This wheel drives a toy's rotor at up to 5,200 rpm with 10 mN m of peak torque, and also passes 0.48 N of lift into a bearing. Its pinion stands 12 mm away and has 10 teeth of module 0.3, 20 degrees, with a profile shift of +0.35; from the lower end of the knurled 1.97 mm rotor shaft, the pinion spans heights -0.7 to 2.8 mm, a bronze flange 4.6 mm across faces down at 3.9 mm, the motor's seat hangs to 2.9 mm beyond a radius of 7.2 mm, and the housing floor is at -1.35 mm. Shaft and wheel float 0.3 mm up and down, the mesh runs dry, and 400,000 are needed a year.

A dry, fast mesh suits moulded acetal: it slides well and needs no cutting. Seventy teeth give 7 to 1 on the 12 mm centres. The profile shift is -0.35, to match the pinion, and the teeth are thinned for 0.1 mm of backlash in the pair.

Peak tooth force is 10 / 10.5 = 0.95 N. Over a 2 mm face that is about 5 MPa at the root, which is low for acetal. The face stays within the pinion's length through the whole float.

Six spokes, 1.2 mm wide, join the hub to a rim about 1.3 mm thick under the teeth. They save mass and let air through.

The hub rises to 3.6 mm, and its end runs against the bronze flange under lift. Its 1.89 mm bore presses on the knurl, with a chamfer at the top. Teeth and bore are formed in the same mould half, so they stay concentric.

The part in CadQuery (millimetres):

```python
"""Main gear."""

import math
import cadquery as cq

DRAFT = 0.7
SLOPE = math.tan(math.radians(DRAFT))
MODULE = 0.3
GEAR_TEETH = 70
SHIFT = 0.35
BACKLASH = 0.1
DEDENDUM = 1.4
GEAR_W = 2
GEAR_RIM_R = 8.7
GEAR_HUB_D = 4.4
GEAR_HUB_L = 3.6
GEAR_BORE = 1.89
GEAR_SPOKES = 6


def polar(r, angle, x=0):
    return x + r * math.cos(math.radians(angle)), r * math.sin(math.radians(angle))


def teeth(count, shift):
    """The outline of an involute spur gear, 20 degrees, with a tooth on +x."""
    pressure = math.radians(20)
    pitch = MODULE * count / 2
    base, root, tip = pitch * math.cos(pressure), pitch + MODULE * (shift - DEDENDUM), pitch + MODULE * (shift + 1)
    tip -= 0.1 * MODULE * (shift > 0)  # keeps a land on the pinion's teeth
    involute = lambda a: math.tan(a) - a
    half = (math.pi / 2 + 2 * shift * math.tan(pressure) - BACKLASH / MODULE / 2) / count + involute(pressure)
    flank = [(r, math.degrees(half - involute(math.acos(min(base / r, 1))))) for r in (root, (max(root, base) + tip) / 2, tip)]
    outline = cq.Workplane("XY").moveTo(*polar(root, -flank[0][1]))
    for k in range(count):
        turn = 360 * k / count
        rising = [polar(r, turn - a) for r, a in flank]
        falling = [polar(r, turn + a) for r, a in flank[::-1]]
        outline = (
            outline.threePointArc(*rising[1:])
            .lineTo(*falling[0])
            .threePointArc(*falling[1:])
        )
        if k < count - 1:
            outline = outline.lineTo(*polar(root, turn + 360 / count - flank[0][1]))
    return outline.close()


rim = teeth(GEAR_TEETH, -SHIFT).extrude(GEAR_W).cut(cq.Workplane("XY").circle(GEAR_RIM_R).extrude(GEAR_W))
spokes = (
    cq.Workplane("XY")
    .polarArray(GEAR_RIM_R / 2 + 0.8, 0, 360, GEAR_SPOKES)
    .rect(GEAR_RIM_R - 1, 1.2)
    .extrude(GEAR_W - 0.6)
)
hub = cq.Workplane("XY").circle(GEAR_HUB_D / 2 + GEAR_HUB_L * SLOPE).extrude(GEAR_HUB_L, taper=DRAFT)

result = (
    rim.union(spokes)
    .union(hub)
    .cut(cq.Workplane("XY").circle(GEAR_BORE / 2).extrude(GEAR_HUB_L))
    .faces(">Z")
    .edges(cq.selectors.RadiusNthSelector(0))
    .chamfer(0.3)
)
```
